- Second layer on a walking robot's foot. It sets the ankle servo square and keeps it from twisting.
- Datum: under the ankle axis, at the front of the servo's case; x outward, y to the rear.
- Sole below: flat, x = −10 to 40, y = −33 to 47.
- The servo lies on the sole. Case: x = −6.25 to 17.75, y = 0 to 23. Tabs: x = −11.25 to 22.75, y = 4 to 6.5.
- The leg moves in front of y = 0; keep that clear.
- Load: 0.15 N m about the vertical, when the hip servo stalls with the foot held.
- Dry table tops.
- Ten robots a year, each with a left and a right foot.

Glue alone would leave the servo's angle to the eye, and that angle sets how the foot points. A cut-out does it instead. The pad is 1.5 mm plywood, laser cut and glued on the sole. A stalled hip presses on the cut-out's edges with 150 / 24, about 6 N at each end.

It takes the sole's full 50 mm width and runs 40 mm back from the servo's front, so nothing lies in the leg's way and 17 mm of wood is left behind the case. The cut-out is 24.3 mm wide, 0.3 mm over the case, with a cross slot of 2.8 mm for the tabs.

On the inner side the tab reaches past the foot, so the slot runs out through the edge. The scrap in front of it would be a loose chip, and I cut it away. The pad is flat and plain on both faces, so turned over it fits the other foot.

CAD program (build123d, mm):

```python
"""Foot pad. The origin is on the front edge, under the ankle axis; +x is outward. It is turned over for the right foot."""

from build123d import *

SERVO_L, SERVO_W, SERVO_H = 24, 12.5, 23
SERVO_NEAR = SERVO_W / 2
SERVO_MID = SERVO_L / 2 - SERVO_NEAR
TAB_Z = 16.5
TAB_T = 2.5
TAB_L = 34
FOOT_W = 50
FOOT_X = 31
PAD_L, PAD_T = 40, 1.5  # a second layer across each foot, cut out round the ankle servo
LEG_X = 16
PLY_PLAY = 0.3
UPWARD = (Align.CENTER, Align.MIN)

inner_edge, tabs = FOOT_X - LEG_X - FOOT_W / 2, SERVO_H - TAB_Z - TAB_T / 2
with BuildPart() as pad:
    with BuildSketch():
        with Locations((FOOT_X - LEG_X, 0)):
            Rectangle(FOOT_W, PAD_L, align=UPWARD)
        with Locations((SERVO_MID, 0)):
            Rectangle(SERVO_L + PLY_PLAY, SERVO_H + PLY_PLAY / 2, align=UPWARD, mode=Mode.SUBTRACT)
        with Locations((SERVO_MID, tabs)):
            Rectangle(TAB_L + PLY_PLAY, TAB_T + PLY_PLAY, mode=Mode.SUBTRACT)
        with Locations((inner_edge, 0)):
            Rectangle(SERVO_L, tabs, align=(Align.MIN, Align.MIN), mode=Mode.SUBTRACT)
    extrude(amount=PAD_T)

result = pad.part
```
